At the end of a manipulator's slave arm, this part carries the jaws' links and slides on a 10 mm shaft, from which it must come off with one tool; distances count from the wrist's tilt axis along that shaft. The wrist ends at 42.95 mm and the shaft at 55 mm; four links 14 mm thick and 10 mm wide turn on 4 mm pins at 84 mm, 19 and 31.7 mm to each side, and a 20 mm drawbar on the axis, its rear end at 79.9 mm with the jaws open, slides 15.7 mm back against a spring of 19 mm diameter and 27.6 mm length. The shaft has a 3.6 mm hole in its underside at 48.5 mm. A pull rod, which can't turn in the shaft, hooks into the drawbar and lets go when the drawbar is turned a quarter turn. A 7 kg load acts across it at 164 mm, the drawbar needs grease, and 80 are made a year.

The short seat on the shaft is the hard spot. The body starts at 43 mm, just clear of the wrist, and the spring's seat falls at 52.3 mm, so the shaft is held over about 9 mm. The load bends this joint with 69 × 0.116 = 8 Nm, which presses the ends of the bore with about 62 MPa. I therefore use 7075-T6, milled from plate and anodised black.

A 20 mm bore from the front guides the drawbar, and its floor is the spring's seat. The body is 26 mm thick. A 14.2 mm slot across its front takes the links and leaves 5.9 mm walls, so every pivot pin is held on both sides. Seen from above, it widens from 26 mm at the shaft to about 75 mm at the pivots.

One M5 thread from below, at 48.5 mm, takes a dog-point screw that enters the shaft; it holds the tong along and round the shaft, and once it is backed out, a quarter turn of the tong unhooks the drawbar from the pull rod, and the tong comes off. An M6 hole at 75 mm opens into the bore for grease.

The part in build123d (millimetres):

```python
"""Tong body."""

from build123d import *

NOSE_END = 42.3
SHANK_D = 10
SHANK_END = 55
TONG_FROM = NOSE_END + 0.7
TONG_T = 26
LINK_T = 14
TONG_PIVOT = 84
INNER_PIVOT = 19
LINK_SPAN = 12.7  # the jaws' pins, at the links' other ends, stand as far apart: one spring clip of an ISO 606 no. 40 chain holds both
OUTER_PIVOT = INNER_PIVOT + LINK_SPAN
SPRING_SEAT = 52.3
DRAWBAR_D = 20
TONG_SCREW_AT = 48.5
TONG_PLUG_AT = 75


def facing(origin, normal):
    return Location(Plane(origin, z_dir=normal))


def section(*corners):
    """A half section (radius, height) to revolve about Z; a third number chamfers that corner."""
    points = []
    for k, corner in enumerate(corners):
        here = Vector(corner[:2])
        ends = (corners[k - 1], corners[(k + 1) % len(corners)])
        points += [here + (Vector(e[:2]) - here).normalized() * corner[2] for e in ends] if len(corner) > 2 else [here]
    return Plane.XZ * Face(Wire.make_polygon(points))


def outline(*corners):
    """A flat outline; a third number rounds that corner."""
    face = Face(Wire.make_polygon([c[:2] for c in corners]))
    for x, y, r in (c for c in corners if len(c) > 2):
        face = face.fillet_2d(r, [face.vertices().sort_by_distance((x, y, 0))[0]])
    return face if face.normal_at().Z > 0 else -face


def hole(d, depth, sink=0, counterbore=None, point=False, above=0):
    """Cuts a hole down from each location: with a 90 degree sink of that diameter, a counterbore (d, depth) or a drill's point."""
    mouth = [(sink / 2, above), (sink / 2, 0), (d / 2, (d - sink) / 2)] if sink else [(d / 2, above)]
    if counterbore:
        mouth = [(counterbore[0] / 2, above), (counterbore[0] / 2, -counterbore[1]), (d / 2, -counterbore[1])]
    points = [(0, above), *dict.fromkeys(mouth), (d / 2, -depth), (0, -depth - 0.3 * d * point)]
    add(Solid.revolve(section(*points), 360, Axis.Z), mode=Mode.SUBTRACT)


TONG_PIVOTS = [(TONG_PIVOT, side * b) for side in (1, -1) for b in (INNER_PIVOT, OUTER_PIVOT)]

half = [(TONG_FROM, 13, 3), (TONG_PIVOT - 2, OUTER_PIVOT + 6.5, 5), (TONG_PIVOT + 6, OUTER_PIVOT + 3, 3), (TONG_PIVOT + 7, 21, 5.5), (TONG_PIVOT + 17, 12, 14)]
with BuildPart() as part:
    extrude(outline(*half, *((a, -b, r) for a, b, r in half[::-1])), TONG_T / 2, both=True)
    with Locations((TONG_PIVOT - 11, 0, 0)):
        Box(40, 100, LINK_T + 0.2, align=(Align.MIN, Align.CENTER, Align.CENTER), mode=Mode.SUBTRACT)
    with Locations(facing((TONG_PIVOT + 20, 0, 0), (1, 0, 0))):
        hole(DRAWBAR_D, TONG_PIVOT + 20 - SPRING_SEAT)
    with Locations(facing((TONG_FROM, 0, 0), (-1, 0, 0))):
        hole(SHANK_D, SHANK_END - TONG_FROM, sink=SHANK_D + 1)
    with Locations([(*at, TONG_T / 2) for at in TONG_PIVOTS]):
        hole(4, TONG_T)
    with Locations((TONG_PLUG_AT, 0, TONG_T / 2)):
        hole(6, 5)
    with Locations(facing((TONG_SCREW_AT, 0, -TONG_T / 2), (0, 0, -1))):
        hole(5, TONG_T / 2 - 2)

result = part.part
```
